Design the part that closes the back of an underwater joint actuator, 60 mm across, and brings in its cable. Take the front seam as zero.

A spigot of the motor section enters 9.5 mm. It centres in 56 mm near the seam, seals with an O-ring in 55.4, and is held by six radial M2 countersunk screws at 3.5 mm. A 52 mm drive board, cut flat 24 mm from the axis to clear the gland, ends at 11.9 and needs 2.4 mm of room above it for its parts; taller sockets and a wire harness sit at about 20 mm radius. A magnet ring, 29 mm across, turns between 13.3 and 15.3 on a hub that ends at 15.9; no wire may touch it.

A 10 mm tube turns on the axis and ends at 24. It needs a guide bush (12.4 mm, with a 14.8 x 1 flange) and, behind it, a 15 mm seal in 3.6 mm of length. The M8 x 1 cable gland points outward at 15 mm, midway between two case screws, on a flat seat 14.8 mm across.

Sea water presses at 30 bar, 45 at proof. Yearly need: 300.

At 300 a year a round, pressure-tight cover is best turned from 6061-T6, then milled, drilled and hard anodised.

The floor is 4.7 mm thick. As a clamped plate 49 mm across it sees 0.75 x 3 x (24.5/4.7)² = 61 MPa at 30 bar, and 92 at proof.

A 32 mm boss stands in the middle. The trough milled round it, 5 mm deep, holds harness and sockets. The boss is recessed to 30 mm over the magnet ring, so that its rim keeps the wires off. Alone it does only half of this: the rim starts at 14.3 and the ring at 13.3, and the harness's 0.7 and 1.3 mm wires could slip through the 2.4 mm between rim and board and touch the ring. The rim cannot come forward, as the motor's socket reaches in under it, to 15 mm from the axis, and stands up to 13.9. Nor would a gap in the rim do: the cap closes with a quarter turn in 25 mm, so the gap would have to be 1.4 mm wider than the socket, and a wire fits through that. The board's designer is therefore asked for a plastic guard, bonded to the board round the ring: 30 mm inside, 31.6 outside and 1.9 high, open only where that socket stands. It ends at 13.8, which leaves 0.5 mm under the rim, and the socket leaves 0.4: too little for a 0.7 mm wire. The board keeps the guard's circle free of other parts, and no joint is built without the guard.

The centre bore steps outward to the rear: 12.5 for the bush, 15 for the seal, 16 at the mouth. Bush, seal and retaining ring therefore go in from outside with the case closed, and the seal passes the ring's groove untouched.

A spot face 1 mm deep gives the gland's seat a flat on the round body. The rear rim is rounded to 1.5 mm.

The part in CadQuery (millimetres):

```python
"""Rear cap."""

import math
import cadquery as cq

EDGE, LEAD = 0.2, 0.3  # broken edge, lead-in chamfer
SEAL_LEAD = (0.3, 0.9)
CLEAR = {2: 2.2, 2.5: 2.7, 3: 3.2}  # ISO 273 fine
BODY_D = 60
DISC_T = 5
DISC_GAP = 0.5
HOUSING_L = 47.5
BAND_L = 5
CAP_L = 24
CAP_ROUND = 1.5
CASE_SCREWS, CASE_M, SEAM_TO_SCREW = 6, 2, 3.5
SINK_HEAD_D, SINK_BELOW = 2.24 * CASE_M, 0.1  # ISO 10642 head, and how far it lies under the skin
GLAND_Z = 15
GLAND_M = 8
GLAND_THREAD_L = 6.5
SPOT_D = 14.8
SPOT_DEPTH = 1
SPIGOT_D = 56
SPIGOT_L = 9.5
PILOT_L = 5
SEAL_BORE_D = 55.4
END_GAP = 0.2
CAP_ROOM_D, CAP_WALL, BOARD_ROOM = 49, 4.7, (53, 2.4)  # the room round the board: across, and above it
REAR_SEAL = (10, 15, 3.6)
REAR_RETAINER = (14, 16.8, 0.45, 0.6)
CAP_MOUTH_D, CAP_MOUTH_L = 16, 1.2  # the rear seal passes its retaining ring's groove without touching
CAP_BOSS_D, CAP_RECESS_D = 32, 30  # the boss is recessed over the magnet ring; its rim covers the ring's rear half, and a guard on the board the front
GUIDE_D = 12.5
GUIDE_L = 3
GUIDE_FLANGE_T = 1
DRIVE_T = 1.6
LAND_H = 0.8
HOUSING_X = DISC_T + DISC_GAP
SEAM_X = HOUSING_X + HOUSING_L
CAP_X = SEAM_X + BAND_L
RING_X, RING_L = SEAM_X - SPIGOT_L, 2 * SPIGOT_L + BAND_L
DRIVE_X = RING_X + RING_L + LAND_H


def polar(r, angle):
    return r * math.cos(math.radians(angle)), r * math.sin(math.radians(angle))


PILOT_DEPTH, SOCKET_DEPTH = PILOT_L + 2 * END_GAP, SPIGOT_L + END_GAP
SPOT_R = BODY_D / 2 - SPOT_DEPTH
CAP_MOUTH_Z, CAP_BOSS_Z = CAP_L - CAP_MOUTH_L, DRIVE_X + DRIVE_T + BOARD_ROOM[1] - CAP_X
REAR_SEAL_Z = CAP_MOUTH_Z - REAR_SEAL[2]
GUIDE_Z, GUIDE_SEAT_Z = REAR_SEAL_Z - GUIDE_L, REAR_SEAL_Z - GUIDE_FLANGE_T
CAP_BOSS_H = CAP_L - CAP_WALL - CAP_BOSS_Z
CAP = ([(BODY_D, 0, EDGE), (BODY_D, CAP_L)],
       [(SPIGOT_D, 0, LEAD), (SPIGOT_D, PILOT_DEPTH), (SEAL_BORE_D, PILOT_DEPTH + SEAL_LEAD[1]), (SEAL_BORE_D, SOCKET_DEPTH),
        (BOARD_ROOM[0], SOCKET_DEPTH, LEAD), (BOARD_ROOM[0], CAP_BOSS_Z), (CAP_RECESS_D, CAP_BOSS_Z, EDGE), (CAP_RECESS_D, GUIDE_Z),
        (GUIDE_D, GUIDE_Z, EDGE), (GUIDE_D, GUIDE_SEAT_Z, EDGE), (REAR_SEAL[1], GUIDE_SEAT_Z), (REAR_SEAL[1], CAP_MOUTH_Z, (EDGE, 3 * EDGE)),
        (CAP_MOUTH_D, CAP_MOUTH_Z), (CAP_MOUTH_D, CAP_L, EDGE)])


def screw_row(r, z):
    """Planes that face outward at each radial case screw."""
    return [cq.Plane(origin=(*polar(r, a), z), xDir=(0, 0, 1), normal=(*polar(1, a), 0)) for a in range(0, 360, 360 // CASE_SCREWS)]


def gland_plane(r, z=GLAND_Z):
    return cq.Plane(origin=(0, r, z), xDir=(1, 0, 0), normal=(0, 1, 0))


def chamfered(outside, inside):
    """Both sides of a section as plain (diameter, z) points, with their chamfers cut."""
    sides = []
    for side, other in ((outside, inside), (inside, outside)):
        points = []
        for before, (d, z, *edge), after in zip([other[0], *side], side, [*side[1:], other[-1]]):
            if not edge:
                points.append((d, z))
                continue
            radial, axial = edge[0] if isinstance(edge[0], tuple) else (edge[0], edge[0])
            for to in (before, after):
                on_face = math.isclose(to[1], z, abs_tol=1e-6)
                points.append((d + math.copysign(2 * radial, to[0] - d), z) if on_face else (d, z + math.copysign(axial, to[1] - z)))
        sides.append(points)
    return sides


outer, inner = chamfered(*CAP)
cap = (
    cq.Workplane("XZ")
    .polyline([(d / 2, z) for d, z in outer + inner[::-1]])
    .close()
    .revolve(360, (0, 0, 0), (0, 1, 0))
)

# retaining ring's groove behind the rear seal
cap = cap.cut(
    cq.Workplane("XY", origin=(0, 0, CAP_MOUTH_Z)).circle(REAR_RETAINER[1] / 2).extrude(REAR_RETAINER[3])
)

# trough for the harness, round the boss
cap = cap.cut(
    cq.Workplane("XY", origin=(0, 0, CAP_BOSS_Z)).circle(CAP_ROOM_D / 2).circle(CAP_BOSS_D / 2).extrude(CAP_BOSS_H)
)

cap = cap.faces(">Z").edges(cq.selectors.RadiusNthSelector(-1)).fillet(CAP_ROUND)

# cable gland: spot face and thread
gland = cq.Workplane(gland_plane(SPOT_R))
cap = cap.cut(gland.circle(SPOT_D / 2).extrude(2 * SPOT_DEPTH))
cap = cap.cut(cq.Workplane(gland_plane(SPOT_R)).circle(GLAND_M / 2).extrude(-GLAND_THREAD_L))

# countersunk case screws
top, wall = SINK_HEAD_D + 2 * SINK_BELOW, (BODY_D - SEAL_BORE_D) / 2
for plane in screw_row(BODY_D / 2, SEAM_TO_SCREW):
    cap = (
        cap.copyWorkplane(cq.Workplane(plane))
        .pushPoints([(0, 0)])
        .cskHole(CLEAR[CASE_M], top, 90, depth=wall)
    )

result = cap
```
